- Closes the underside of a toy robot's boot and carries its drive and two free rollers. The same piece should fit both feet.
- Datum: the floor, under the middle of the drive wheel's axle.
- Boot: a rounded rim 64 mm wide, from 76 mm ahead to 45 mm behind, 2 mm thick, 4 mm above the floor. Four screw lugs (2.3 mm screws) end 5.6 mm up: 17.5 mm to each side at 60.8 mm ahead, and 21 mm to each side at 28 mm behind.
- Drive case: flange 13.2 mm up, with 2.6 mm screws at 10.5 mm right, 26 mm ahead, and at 20 mm left, 1 mm ahead.
- Wheel: 31 mm across, 8 mm wide, axle 15 mm up.
- Rollers: 12 mm across and 12 mm wide, on 2 x 18 mm axles 6 mm up, 65.5 mm ahead and 34.5 mm behind.
- 70 N pressed on the toe.
- 120,000 a year.

Nearly everything in the boot hangs on this plate, so it is one ABS injection moulding. It is 2.4 mm thick and clears the floor by 1.6 mm. A low lip, about 0.6 mm clear of the inside of the boot's rim, guides it in; the four boot screws, with 0.1 mm of play all round in their holes, locate it.

The rollers run between pairs of brackets 2.6 mm thick. Their knurled axles press into holes 0.02 mm under size, formed by one slide on each side of the mould. With 70 N on the toe roller each bracket takes 35 N, and 35 / (2 × 2.6) = 6.7 MPa on the hole.

Two posts rise to 13.2 mm for the drive case. Four 7 mm bosses meet the boot's lugs, and their screw heads sink into the underside so that they can't scrape the floor.

The wheel's window is 24 mm long. At the plate's top the wheel is about 22 mm long, so it runs clear. Outline, rollers and boot screws are symmetrical, which lets one piece serve both feet.

CAD program (CadQuery, mm):

```python
"""Sole. Ahead is -Y, left is +X and the floor is z = 0. The wheel's axle is at y = -3, so the origin lies 3 mm behind the brief's datum."""

import math
import cadquery as cq


def polar(r, angle):
    return r * math.cos(math.radians(angle)), r * math.sin(math.radians(angle))


WALL = 2
TAPER = 2 * math.tan(math.radians(0.6))  # growth of a boss's diameter along its length
BOSS_D = 5.2
PILOT_D = 2
SMALL_CLEAR_D = 2.5
PRESS = 0.02
PIN_D = 2
BAND = (24, 88, -79, 42, (2.7, 3.4))  # x0, x1, y0, y1, fullness
SOLE_Z, SOLE_SCREWS, SOLE_CUP_Z = (1.6, 4), ((17.5, -63.8), (21, 25)), 5.6
ROLLER_D = 12
ROLLER_W = 12
ROLLER_Y = (-68.5, 31.5)
WHEEL_D = 30
WHEEL_W = 8
WHEEL_Y = -3
CASE_T = 1.8
CASE_MOUNTS = ((-10.5, -26), (20, -1))


def turned(at, *stations):
    """A solid of revolution through stations (place, diameter)."""
    profile = [(0, stations[0][0])] + [(d / 2, z) for z, d in stations] + [(0, stations[-1][0])]
    return cq.Workplane("XZ", origin=(*at, 0)).polyline(profile).close().revolve(360, (0, 0), (0, 1))


def post(at, tip, root, d):
    """A round boss, d at its tip, with draft."""
    return turned(at, (tip, d), (root, d + TAPER * abs(root - tip)))


def pilot(at, tip, deep=10.5, d=PILOT_D):
    return turned(at, (tip + 1, d + 0.6), (tip, d + 0.6), (tip - 0.4, d + 0.05), (tip - deep, d + 0.05 - TAPER * deep))


def sole_outline(z, inset):
    x0, x1, y0, y1, fullness = BAND
    points = []
    for angle in range(0, 360, 10):
        u, v = polar(1, angle)
        power = 2 / fullness[v > 0]
        points.append(cq.Vector(
            math.copysign(abs(u) ** power, u) * ((x1 - x0) / 2 - 0.4 - inset),
            (y0 + y1) / 2 + math.copysign(abs(v) ** power, v) * ((y1 - y0) / 2 - 0.3 - inset),
            z,
        ))
    return cq.Wire.assembleEdges([cq.Edge.makeSpline(points, periodic=True, parameters=list(range(37)))])


def sole_loft(*levels):
    """The sole's outline carried through levels (z, inset)."""
    return cq.Workplane(obj=cq.Solid.makeLoft([sole_outline(z, inset) for z, inset in levels], len(levels) > 2))


low, high = SOLE_Z
screws = [(s * x, y) for x, y in SOLE_SCREWS for s in (-1, 1)]
mounts = [(x, y + WHEEL_Y) for x, y in CASE_MOUNTS]
gap = ROLLER_W / 2 + 0.4

piece = sole_loft((low, 1.4), (high - 0.8, 0.05), (high, 0))

# lip inside the boot
lip = sole_loft((high - 0.5, WALL + 0.2), (high + 0.9, WALL + 0.4)).cut(
    sole_loft((high - 1, WALL + 1.4), (high + 2, WALL + 1.4))
)
piece = piece.union(lip)

for at in screws:
    piece = piece.union(post(at, SOLE_CUP_Z, high - 0.5, 7))
for at in mounts:
    piece = piece.union(post(at, WHEEL_D / 2 - CASE_T, high - 0.5, BOSS_D))

# roller brackets
brackets = (
    cq.Workplane("XY", origin=(0, 0, high - 0.5))
    .pushPoints([(s * (gap + 1.3), y) for y in ROLLER_Y for s in (-1, 1)])
    .rect(2.6, 7)
    .extrude(9 - (high - 0.5), taper=1)
)
piece = piece.union(brackets)

for at in screws:
    piece = piece.cut(turned(at, (low - 1, 5.1), (high, 5), (high, SMALL_CLEAR_D), (7, SMALL_CLEAR_D)))
for at in mounts:
    piece = piece.cut(pilot(at, WHEEL_D / 2 - CASE_T, 9.5))

axle_holes = (
    cq.Workplane("YZ")
    .pushPoints([(y, ROLLER_D / 2) for y in ROLLER_Y])
    .circle((PIN_D - PRESS) / 2)
    .extrude(ROLLER_W / 2 + 4, both=True)
)
wheel_opening = (
    cq.Workplane("XY", origin=(-0.5, WHEEL_Y, low - 1))
    .rect(WHEEL_W + 2.6, 24)
    .extrude(high + 0.5 - (low - 1))
    .edges("|Z")
    .fillet(1)
)
roller_openings = (
    cq.Workplane("XY", origin=(0, 0, low - 1))
    .pushPoints([(0, y) for y in ROLLER_Y])
    .rect(2 * gap, 12.6)
    .extrude(high + 2 - (low - 1))
)

result = piece.cut(axle_holes).cut(wheel_opening).cut(roller_openings)
```
